Joins two 4 m sections of a robot's floor track, so that rails and rack run on in line.

- Each section ends in box beams 150 mm wide and 200 mm high with 8 mm walls. One plate lies on each upright wall, across the butt.
- Inside the beam is a backing plate of 230 × 118 × 12 mm, drilled and tapped to suit this part.
- Room: 190 mm to each side of the butt; upward, a cover begins 166 mm over the beam's underside.
- Load on each beam, with feet 280 mm to either side of the butt: 9 kN from a runner block, so 1.26 kN m, shared by two plates.
- The sections are lined up once, taken apart for transport, and must return to the same line.
- Indoors, dusty. 800 a year.

Screws alone would let the sections settle anywhere within their clearance, so the plate has two jobs: eight M12 screws clamp, and four 12 mm dowels bring the line back. Each section has two of them, one 92 mm above the other and both 58 mm from the butt. With only one dowel in each section the plate could tilt about both, like a link: the screws' play of 0.75 mm, 99 mm from a dowel, would let one section stand 0.9 mm higher than the other over the 116 mm between the dowels. The dowel holes are reamed through plate, wall and backing plate together while the sections are held in line.

The plate is 240 × 132 × 10 mm, which stays below the cover and clear of the feet. Its screws stand in two rows 92 mm apart, at 20 and 95 mm from the butt. Each plate takes 630 N m. At the inner screws, where two 13.5 mm holes weaken it, that gives 31 MPa, so S235 is ample.

A flat outline with round holes suits the laser. The plate is tumbled and powder-coated.

The part in build123d (millimetres):

```python
"""Splice plate. x = 0 is the butt, and z = 0 is the floor, 60 mm below the beam's underside; the plate lies on the wall at y = -398."""

import math
from dataclasses import dataclass, field, replace
from build123d import *

R18, R14, R38, G1 = 9.73, 13.16, 16.66, 33.25  # pipe threads R1/8, R1/4, R3/8, G1
PITCH = {3: 0.5, 4: 0.7, 5: 0.8, 6: 1, 8: 1.25, 10: 1.5, 12: 1.75, 16: 2, 20: 2.5, R18: 0.907, R14: 1.337, R38: 1.337, G1: 2.309}
TAP_DRILL = {3: 2.5, 4: 3.3, 5: 4.2, 6: 5, 8: 6.8, 10: 8.5, 12: 10.2, 16: 14, 20: 17.5, R18: 8.8, R14: 11.8, R38: 15.25, G1: 31}
CLEARANCE = {3: 3.4, 4: 4.5, 5: 5.5, 6: 6.6, 8: 9, 10: 11, 12: 13.5, 16: 17.5, 20: 22}
COUNTERBORE = {4: 8, 5: 10, 6: 11, 8: 15, 10: 18, 12: 20, 16: 26, 20: 36}
EDGE_BREAK = 0.3  # of the cut edges that a hand or a cable meets


def face(way, x=0, y=0, z=0):
    """The plane through a point that looks along a named axis."""
    out = Vector(*(float(way[1] == axis) for axis in "XYZ")) * (1 if way[0] == "+" else -1)
    return Plane((x, y, z), (0, 1, 0) if way[1] == "X" else (1, 0, 0), out)


def grid(us, vs):
    return [(u, v) for u in us for v in vs]


def oblong(u0, u1, v0, v1, radius=0):
    return [(u0, v0, radius), (u1, v0, radius), (u1, v1, radius), (u0, v1, radius)]


def centred(length, width, radius=0):
    return oblong(-length / 2, length / 2, -width / 2, width / 2, radius)


@dataclass
class Holes:
    """Round cuts down from a mouth. kind: through, tap, ream, flat (a flat floor) or seat (a finished bore)."""
    mouth: Plane
    spots: list
    d: float
    depth: float
    kind: str = "through"
    thread: float = 0  # tapped depth; the whole depth in a through hole
    core: float = 0  # diameter that is open already
    lead: float = 0
    slope: int = 45  # of the lead-in, from the axis
    fine: float = 0  # pitch, where it isn't the usual one

    @property
    def pitch(self):
        return self.fine or PITCH[self.d]

    @property
    def tap_drill(self):
        return self.d - self.fine if self.fine else TAP_DRILL[self.d]

    def at(self, place):
        return replace(self, mouth=Plane(place * self.mouth.location))

    @property
    def facing(self):
        """The same holes in the piece that lies on the mouth."""
        return replace(self, mouth=Plane(self.mouth.origin, self.mouth.x_dir, -self.mouth.z_dir), spots=[(u, -v) for u, v in self.spots])

    def places(self, frame=Location()):
        return [frame * self.mouth.location * Pos(u, v) for u, v in self.spots]


@dataclass
class Flat:
    """A milled floor with a rounded outline, and the height of metal over it."""
    floor: Plane
    corners: list
    depth: float


@dataclass
class Screws:
    """A pattern of screws; the joint face looks toward their heads.
    All are of grade 12.9 and are set by torque in medium thread locker, which also seals those that reach a grease room.
    On or in aluminium they get less: M4 2, M5 4, M6 7 and M8 24 N m. An M8 then pulls 17 kN, which is 150 MPa under its washer."""
    joint: Plane
    spots: list
    size: int
    length: int
    grip: float
    sunk: float = 0  # depth of the counterbores
    wall: float = 0  # thickness, where the thread goes right through
    washer: float = 0

    def at(self, place):
        return replace(self, joint=Plane(place * self.joint.location))

    def places(self, *frames):
        return [place * Pos(Z=self.washer) for frame in frames or [Location()] for place in self.clear.places(frame)]

    @property
    def clear(self):
        return Holes(self.joint.offset(self.grip), self.spots, CLEARANCE[self.size], self.grip)

    @property
    def sinks(self):
        return Holes(self.joint.offset(self.grip + self.sunk), self.spots, COUNTERBORE[self.size], self.sunk, "flat")

    @property
    def tapped(self):
        thread = self.wall or self.length - self.grip - self.washer + 2 * PITCH[self.size]
        return Holes(self.joint, self.spots, self.size, self.wall or thread + 2 * PITCH[self.size], "tap", thread)


@dataclass
class Sheet:
    """Plate on a plane, by its outside sizes. flanges: {edge: (1 up or -1 down, outline along and over that edge)}."""
    plane: Plane
    t: float
    corners: list
    flanges: dict = field(default_factory=dict)
    windows: list = ()
    holes: list = ()
    deburred: bool = False

    @property
    def radius(self):
        return 1.5 * self.t

    def edge(self, k):
        """Start, direction, outward direction and length of an edge."""
        a, b = (Vector(self.corners[i % len(self.corners)][:2]) for i in (k, k + 1))
        along = (b - a).normalized()
        return a, along, Vector(along.Y, -along.X), (b - a).length

    @property
    def web(self):
        """The corners of what stays flat."""
        corners = [list(corner) for corner in self.corners]
        for k in self.flanges:
            back = self.edge(k)[2] * (self.radius + self.t)
            for corner in corners[k], corners[(k + 1) % len(corners)]:
                corner[:2] = corner[0] - back.X, corner[1] - back.Y
        return corners


BED_SIDE = 398
BEAM_WALL = 8
SPLICE_SCREWS = Screws(face("-Y", 0, BEAM_WALL - BED_SIDE, 136), grid((-95, -20, 20, 95), (-46, 46)), 12, 30, BEAM_WALL + 10, wall=12)
SPLICE_DOWELS = Holes(SPLICE_SCREWS.clear.mouth, grid((-58, 58), (-46, 46)), 12, 10, "ream")  # two in each section, reamed through with both in line
SPLICE_PLATE = Sheet(SPLICE_SCREWS.joint.offset(BEAM_WALL), 10, centred(240, 132, 4), holes=[SPLICE_SCREWS.clear, SPLICE_DOWELS])


def path_of(corners):
    """Round a polygon of (u, v) or (u, v, radius): each point, with the radius of the arc that ends there (+ turns left)."""
    path = []
    for before, corner, after in zip(corners[-1:] + corners[:-1], corners, corners[1:] + corners[:1]):
        here, radius = Vector(corner[:2]), corner[2] if len(corner) > 2 else 0
        back, ahead = ((Vector(other[:2]) - here).normalized() for other in (before, after))
        reach = radius / math.tan(math.radians(back.get_angle(ahead)) / 2)
        path.append((here + back * reach, 0))
        if radius:
            path.append((here + ahead * reach, math.copysign(radius, ahead.cross(back).Z)))
    return [(point, radius) for (last, _), (point, radius) in zip(path[-1:] + path[:-1], path) if (point - last).length > 1e-6]


def outline(corners, plane=Plane.XY):
    """The sketch of a rounded polygon."""
    path, edges = path_of(corners), []
    for (a, _), (b, radius) in zip(path[-1:] + path[:-1], path):
        if radius:
            chord = b - a
            bulge = math.copysign(abs(radius) - math.sqrt(max(radius ** 2 - chord.length ** 2 / 4, 0)), radius)
            edges.append(Edge.make_three_point_arc(a, (a + b) / 2 + Vector(chord.Y, -chord.X).normalized() * bulge, b))
        else:
            edges.append(Edge.make_line(a, b))
    return plane * Face(Wire(edges))


def prism(corners, plane, height, mode=Mode.ADD):
    extrude(outline(corners, plane), height, dir=plane.z_dir, mode=mode)


def spun(points, plane=Plane.XY):
    """The solid of a half section of (diameter, height) or (diameter, height, radius) about a plane's normal."""
    half = outline([(d / 2, *rest) for d, *rest in points], Plane(plane.origin, plane.x_dir, -plane.y_dir))
    return Solid.revolve(half, 360, Axis(plane.origin, plane.z_dir))


def hole_section(holes):
    d, depth = holes.d, holes.depth
    if holes.kind == "ream" or holes.kind == "tap" and holes.thread < depth:
        pilot, full, depth = (holes.tap_drill, holes.thread, depth) if holes.kind == "tap" else (d - 0.2, depth, depth + 1)
        return [(0, 0), (d, 0), (d, -full), (pilot, -full), (pilot, -depth), (0, -depth - pilot / 2 * math.tan(math.radians(20)))]
    mouth = [(d + 2 * holes.lead, 0), (d, -holes.lead / math.tan(math.radians(holes.slope)))] if holes.lead else [(d, 0)]
    return [(0, 0), *mouth, (d, -depth), (0, -depth)]


def cut(*features):
    """Takes machined features out of the piece being built."""
    for feature in features:
        if isinstance(feature, Flat):
            prism(feature.corners, feature.floor, feature.depth, Mode.SUBTRACT)
        else:
            add([spun(hole_section(feature), Plane(place)) for place in feature.places()], mode=Mode.SUBTRACT)


def is_square(edge, sides):
    """Whether two of the sides meet in this edge at a right angle."""
    normals = [side.normal_at(edge @ 0.5) for side in sides if edge in side.edges()]
    return abs(normals[0].dot(normals[-1])) < 0.01


sheet = SPLICE_PLATE

setback = sheet.radius + sheet.t
with BuildPart() as piece:
    prism(sheet.web, sheet.plane, sheet.t)
    for k, (way, points) in sheet.flanges.items():
        start, along, out, length = sheet.edge(k)
        corner = start + Vector(0, 0, 0 if way > 0 else sheet.t)
        wall = Plane(sheet.plane.location * Plane(corner, along, out * way).location)
        across = Plane(sheet.plane.location * Plane(corner, -out, along * way).location)
        prism([(0, setback), *points, (length, setback)], wall, -way * sheet.t)
        prism([(0, setback), (0, 0, setback), (setback, 0), (setback, sheet.t), (sheet.t, sheet.t, sheet.radius), (sheet.t, setback)],
              across, way * length)
    for window in sheet.windows:
        prism(window, sheet.plane, sheet.t, Mode.SUBTRACT)
    if sheet.deburred:
        chamfer([edge for edge in piece.edges() if abs(edge.length - sheet.t) > 0.01 and is_square(edge, piece.faces())], EDGE_BREAK)
    cut(*sheet.holes)

result = piece.part
```
